- Shows the zero position of a robot's rotating tool flange: a Ø6 mm pin is pushed through the pointer into a radial hole in the flange's rim.
- Datum: the flange's vertical axis, and the underside of the fixed housing; heights below it are negative.
- Mounting flat on the housing, 59 mm from the axis, with M3 threads at heights 15 and 6.
- A fixed reducer lies between: radius 58 mm down to −11, then 49.5 mm down to −32.
- Flange: radius 43 mm, pin hole at −39. Tools bolt on at −54 and may be wider than the flange.
- No working load; it may be brushed by hands or cases.
- 300 needed yearly, for dusty indoor use.

The pointer has to pass a wide reducer and then come in close to a smaller flange. A strip of 2 mm DC01, laser-cut and joggled once, does this, and the soft sheet bends without cracking.

It is 14 mm wide. The upper leg lies flat on the housing and passes the reducer's rim with 1 mm to spare. Between −16 and −28, below that rim, it steps in by 8.5 mm, so the lower leg runs 1 mm outside the reducer's body. The pin then has only 7.5 mm to bridge to the flange.

The hole at −39 is Ø6.1 mm. Its ±0.05 mm of play at a radius of 51.5 mm is about 0.06°. Two M3 screws, one above the other, clamp the strip but don't locate it: with ±0.2 mm of play in holes 9 mm apart, the pin's hole, 45 mm below the lower one, can sit up to 2.2 mm, or 2.4°, to one side. So the flange is first set to its true zero and the pin pushed into both holes, and only then are the screws tightened; after a knock or a refit this is done again. It ends at −46, which leaves 8 mm above any tool. Powder coat protects it, but 0.06 to 0.08 mm of it on the wall of the pin's hole would narrow that from 6.1 to about 5.96 mm, and the pin would not go in. So this hole is lasered at 5.8 mm and reamed to 6.1 mm after coating; that bares its wall, which a drop of oil keeps from rusting. Hands may brush the lower end, and square laser-cut corners would scratch them: these corners are rounded to 3 mm, and all edges are deburred before coating.

The part in CadQuery (millimetres):

```python
"""Zero pointer. Reaches from the fixed housing down to the tool flange; origin on the flange's axis, 20 above the housing's underside, so heights here are 20 less than the brief's."""

import math
import cadquery as cq

CLEARANCE = {3: 3.4, 4: 4.5, 5: 5.5, 6: 6.6, 8: 9, 10: 11, 16: 18}
ZERO_PIN = 6
WRIST_BODY = (-20, 22)
WAVE = dict(flange=11, body_d=99, body=21)
TOOL = dict(thick=12, register=2)  # ISO 9409-1-50-4-M6
TOOL_SEAT = WRIST_BODY[0] - WAVE["flange"] - WAVE["body"] - 3
POINTER_SEAT, POINTER_SCREWS, FLANGE_ZERO = 59, (-5, -14), TOOL_SEAT + TOOL["register"] - TOOL["thick"] / 2  # the pointer's seat, as x from the flange's axis; heights of its screws and of the pin's hole

POINTER_TOP = POINTER_SCREWS[0] + 5
SHEET, BEND_R = 2, 2

POINTER_W, POINTER_CORNER = 14, 3  # the lower end's corners are rounded, as hands may brush them
POINTER_LINE = [(POINTER_SEAT + SHEET / 2, POINTER_TOP), (POINTER_SEAT + SHEET / 2, -36), (WAVE["body_d"] / 2 + 2, -48), (WAVE["body_d"] / 2 + 2, FLANGE_ZERO - 7)]

# The strip's two sides, from the corners of its middle line
(x1, z1), (x2, z2) = POINTER_LINE[1:3]
mitre = SHEET / 2 * math.tan(math.atan2(x1 - x2, z1 - z2) / 2)
shifts = [0, mitre, mitre, 0]
outer = [(x + SHEET / 2, z - m) for (x, z), m in zip(POINTER_LINE, shifts)]
inner = [(x - SHEET / 2, z + m) for (x, z), m in zip(POINTER_LINE, shifts)]


def bend_edge(corner):
    return cq.selectors.NearestToPointSelector((corner[0], 0, corner[1]))


screw_holes = (
    cq.Workplane("YZ", origin=(POINTER_SEAT, 0, 0))
    .pushPoints([(0, z) for z in POINTER_SCREWS])
    .circle(CLEARANCE[3] / 2)
    .extrude(SHEET)
)
pin_hole = (
    cq.Workplane("YZ", origin=(POINTER_LINE[-1][0], 0, 0))
    .center(0, FLANGE_ZERO)
    .circle(ZERO_PIN / 2 + 0.05)  # finished size: lasered at 5.8, and reamed after coating
    .extrude(SHEET, both=True)
)

pointer = (
    cq.Workplane("XZ")
    .polyline(outer + inner[::-1])
    .close()
    .extrude(POINTER_W / 2, both=True)
    .edges(bend_edge(inner[1]) + bend_edge(outer[2]))
    .fillet(BEND_R)
    .edges(bend_edge(outer[1]) + bend_edge(inner[2]))
    .fillet(BEND_R + SHEET)
    .edges("|X")
    .edges("<Z")
    .fillet(POINTER_CORNER)
    .cut(screw_holes)
    .cut(pin_hole)
)

result = pointer
```
